Design the plate that joins a robot's boom to the round drum above it. Origin: the drum's axis; the boom points to -y.

**Above:** the drum has a spigot of 99.95, 6 long, a 12 mm pin at (100, 0) and eleven M12 screws on a circle of 200, at the other multiples of 30°, put in from below. A valve block takes M6 at (±28, -150 and -250), a connector M5 at (-135 and -95, -150 and -256). An 8 mm hose and a 6 mm cable go down at (-105, -125).

**Below:** the beam's flat top, 166 wide with a channel 60 wide along its middle, where a belt runs 7.5 mm below the plate, has 12 mm pins at (55, -200) and (-55, 175) and M10 threads at x = ±55, y = -240, -160, 155 and 195.

**Limits:** a cover starts at y = -275, a box at x = 124.

Torque peaks at 3,500 N m. 150 a year.

The beam lies flat against the underside, so no screw head may stand out there. That sets the thickness: 20 mm takes the M12 counterbores, 13 deep, with 7 left under the heads.

The outline is 270 x 485, from x = -150 to 120 and y = -270 to 215. It carries the connector on one side and stops 4 to 5 mm short of box and cover. It is laser-cut from plate, drawn as 6061-T6, which must change (see the M12 below); the bore, slots and threads are then machined.

A through bore of 100 centres the plate on the drum, whose pin enters a slot aimed at the centre. The beam's two pins are 391 apart, too far for two round holes to fit every time. So the first has a reamed hole and the second a slot aimed at the first.

Friction carries the torque through both joints. M10 and M12 alike are tightened to 25 kN and no more, as their heads bear on bare 6061-T6, which yields at 276 MPa: that puts 236 MPa under the M10 and 225 under the M12. A torque wrench scatters, so the slackest may have only 25 / 1.6 = 15.6 kN. On the beam, eight M10 then still hold 15.6 x 0.15 x 1.56 m = 3,650 N m. On the drum, eleven M12 hold 15.6 x 0.15 x 1.1 m = 2,570 N m, 27% below the peak: as drawn, that joint can slip until the pin stops it. So the plate must be of 7075-T6, which yields at some 460 MPa. The M12 can then be tightened to 40 kN, which puts 359 MPa under their heads, and with 25 kN at the least they hold 25 x 0.15 x 1.1 m = 4,100 N m, 18% above the peak. A 22 mm hole passes hose and cable.

The model, in build123d:

```python
"""Adapter plate."""

import math
from typing import NamedTuple
from build123d import *

SLIP = 0.05
G14, G18, M16_FINE, M36_FINE = 13.16, 9.73, 15.97, 35.97  # major diameters: ISO 228 pipe threads, M16x1.5 and M36x1.5
PITCH = {3: 0.5, 4: 0.7, 5: 0.8, 6: 1, 8: 1.25, 10: 1.5, 12: 1.75, 16: 2, 20: 2.5, 24: 3, 80: 2, G14: 1.337, G18: 0.907, M16_FINE: 1.5, M36_FINE: 1.5}
CLEAR = {3: 3.4, 4: 4.5, 5: 5.5, 6: 6.6, 8: 9, 10: 11, 12: 13.5, 16: 17.5, 20: 22, 24: 26}  # ISO 273, medium
SINK = {5: (10, 5.5), 6: (11, 7), 8: (15, 9), 10: (18, 11), 12: (20, 13), 16: (26, 17)}  # counterbores for ISO 4762
BOTH = (-1, 1)


def polar(length, angle):
    return length * math.cos(math.radians(angle)), length * math.sin(math.radians(angle))


def ring_of(pcd, count, start=0):
    return [polar(pcd / 2, start + 360 * k / count) for k in range(count)]


def corners(x, y):
    return [(x, y), (-x, y), (-x, -y), (x, -y)]


def top(z, x=0, y=0):
    return Plane((x, y, z), (1, 0, 0), (0, 0, 1))


def under(z, x=0, y=0):
    return Plane((x, y, z), (1, 0, 0), (0, 0, -1))


def core_drill(d):
    return round(d - PITCH[d] + 0.001, 1)


def run_out(d):
    return 3 * PITCH[d]


def half_section(points):
    """A face from points (r, z); a third number is the radius of the arc that leads to that point, negative for a fillet."""
    edges = []
    for (r0, z0, *_), (r1, z1, *arc) in zip(points, points[1:] + points[:1]):
        a, b = Vector(r0, 0, z0), Vector(r1, 0, z1)
        crown = arc and Vector(z1 - z0, 0, r0 - r1).normalized() * arc[0] * (1 - math.sqrt(1 - ((b - a).length / 2 / arc[0]) ** 2))
        edges += [Edge.make_three_point_arc(a, (a + b) / 2 + crown, b) if arc else Edge.make_line(a, b)] if a != b else []
    return Face(Wire(edges))


def spun(points):
    return Solid.revolve(half_section(points), 360, Axis.Z)


class Holes(NamedTuple):
    """Holes that go into a face. kind: drilled, flat (a flat floor), tapped or reamed; sink: a counterbore's diameter and depth; point: the drill's angle."""
    plane: Plane
    points: list
    d: float
    depth: float
    kind: str = "drilled"
    sink: tuple = ()
    point: float = 140

    def places(self, lift=0):
        return [self.plane.location * Pos(*p, lift) for p in self.points]

    def seats(self):
        return self.places(-self.sink[1] if self.sink else 0)

    def tools(self):
        r, deep, cone = self.d / 2, self.depth, 1 / math.tan(math.radians(self.point / 2))
        mouth = [(self.sink[0] / 2, 0), (self.sink[0] / 2, -self.sink[1]), (r, -self.sink[1])] if self.sink else [(r, 0)]
        if self.kind in ("tapped", "reamed"):
            core, past = (core_drill(self.d) / 2, run_out(self.d)) if self.kind == "tapped" else (r - 0.04, 1)
            floor = [(core, -deep), (core, -deep - past), (0, -deep - past - cone * core)]
        else:
            floor = [(0, -deep - cone * r * (self.kind == "drilled"))]
        tool = spun([(0, 0), *mouth, (r, -deep), *floor])
        return [place * tool for place in self.places()]


class Bore(NamedTuple):
    """A bore with a flat floor and a lead-in chamfer."""
    plane: Plane
    d: float
    depth: float
    cored: float = 0
    lead: float = 1

    def tools(self):
        r = self.d / 2
        return [self.plane.location * spun([(0, 0), (r + self.lead, 0), *[(r, -self.lead)] * bool(self.lead), (r, -self.depth), (0, -self.depth)])]


class Slots(NamedTuple):
    """Milled slots for dowels of diameter d. They point at the pilot or dowel that centres the piece, so that they only keep it from turning."""
    plane: Plane
    points: list
    d: float
    depth: float
    toward: tuple = (0, 0)

    def outlines(self):
        ways = [(Vector(p), (Vector(self.toward) - Vector(p)).normalized() * SLOT_ROOM) for p in self.points]
        return [self.plane * belt_line([(p.X + s * way.X, p.Y + s * way.Y, (self.d + SLIP) / 2) for s in BOTH]) for p, way in ways]

    def tools(self):
        return [Solid.extrude(Face(outline), self.plane.z_dir * -self.depth) for outline in self.outlines()]


def machine(*groups):
    """Cuts features, or named sets of them, out of the part that is being built."""
    tools = [tool for group in groups for feature in (group.values() if isinstance(group, dict) else [group]) for tool in feature.tools()]
    if tools:
        add(tools, mode=Mode.SUBTRACT)


def tapped(plane, d, depth, points=((0, 0),)):
    return Holes(plane, list(points), d, depth, "tapped")


def through(plane, screw, thick, points=((0, 0),), sunk=False):
    return Holes(plane, list(points), CLEAR[screw], thick + 0.5, "drilled", SINK[screw] if sunk else ())


def reamed(plane, d, depth, points=((0, 0),)):
    return Holes(plane, list(points), d, depth, "reamed", point=118)


def drilled(plane, d, depth, points=((0, 0),)):
    return Holes(plane, list(points), d, depth, point=118)


def belt_line(circles, inset=0):
    """The outline that runs anticlockwise round circles (x, y, r); a negative r is a hollow."""
    wheels = [(Vector(x, y), r - inset) for x, y, r in circles]
    pairs = list(zip(wheels, wheels[1:] + wheels[:1]))
    ways = [math.degrees(math.atan2((b - a).Y, (b - a).X) - math.acos((ra - rb) / (b - a).length)) for (a, ra), (b, rb) in pairs]
    edges = []
    for ((a, ra), (b, rb)), way, onward in zip(pairs, ways, ways[1:] + ways[:1]):
        wrap = (onward - way) % 360 - 360 * (rb < 0)
        edges += [Edge.make_line(a + Vector(*polar(ra, way)), b + Vector(*polar(rb, way))), Edge.make_three_point_arc(*(b + Vector(*polar(rb, way + wrap * t)) for t in (0, 0.5, 1)))]
    return Wire(edges)


def oblong(x0, x1, y0, y1, r):
    return [(x1 - r, y1 - r, r), (x0 + r, y1 - r, r), (x0 + r, y0 + r, r), (x1 - r, y0 + r, r)]


PILOT_D = 100
TOOL_DOWEL = (12, 24)
SLOT_ROOM = 1  # a dowel's, each way along its slot
TOOL_BOLTS = ring_of(200, 12)[1:]
TOOL_DOWEL_AT = ring_of(200, 12)[:1]
ADAPTER_T = 20
ADAPTER_OUTLINE, ADAPTER_BOLTS = oblong(-150, 120, -270, 215, 25), [(s * 55, y) for s in BOTH for y in (-240, -160, 155, 195)]
ADAPTER_DOWELS, HOSE_HOLE_AT, HOSE_HOLE_D = [(55, -200), (-55, 175)], (-105, -125), 22  # the beam's first dowel enters a hole in the plate, the second a slot
VALVE_AT = (0, -200)
VALVE_BOLTS = corners(28, 50)
BOOM_PLUG_AT = (-115, -203)
BOOM_PLUG_BOLTS = corners(20, 53)
ADAPTER_HOLES = {"pilot": Bore(under(0), PILOT_D, ADAPTER_T + 0.5, 96), "tool bolts": through(under(0), 12, ADAPTER_T, TOOL_BOLTS, True)._replace(kind="flat"),
                 "drum dowel": Slots(top(ADAPTER_T), TOOL_DOWEL_AT, TOOL_DOWEL[0], ADAPTER_T), "second beam dowel": Slots(top(ADAPTER_T), ADAPTER_DOWELS[1:], TOOL_DOWEL[0], ADAPTER_T, ADAPTER_DOWELS[0])}
ADAPTER_JIG = {"beam screws": through(top(ADAPTER_T), 10, ADAPTER_T + 4, ADAPTER_BOLTS), "valve screws": tapped(top(ADAPTER_T, *VALVE_AT), 6, ADAPTER_T + 2, VALVE_BOLTS),
               "connector screws": tapped(top(ADAPTER_T, *BOOM_PLUG_AT), 5, ADAPTER_T + 2, BOOM_PLUG_BOLTS), "first beam dowel": reamed(top(ADAPTER_T), TOOL_DOWEL[0], ADAPTER_T + 2, ADAPTER_DOWELS[:1]),
               "hose hole": drilled(top(ADAPTER_T, *HOSE_HOLE_AT), HOSE_HOLE_D, ADAPTER_T + 1)}

with BuildPart() as plate:
    extrude(Face(belt_line(ADAPTER_OUTLINE)), ADAPTER_T)
    machine(ADAPTER_HOLES, ADAPTER_JIG)

result = plate.part
```
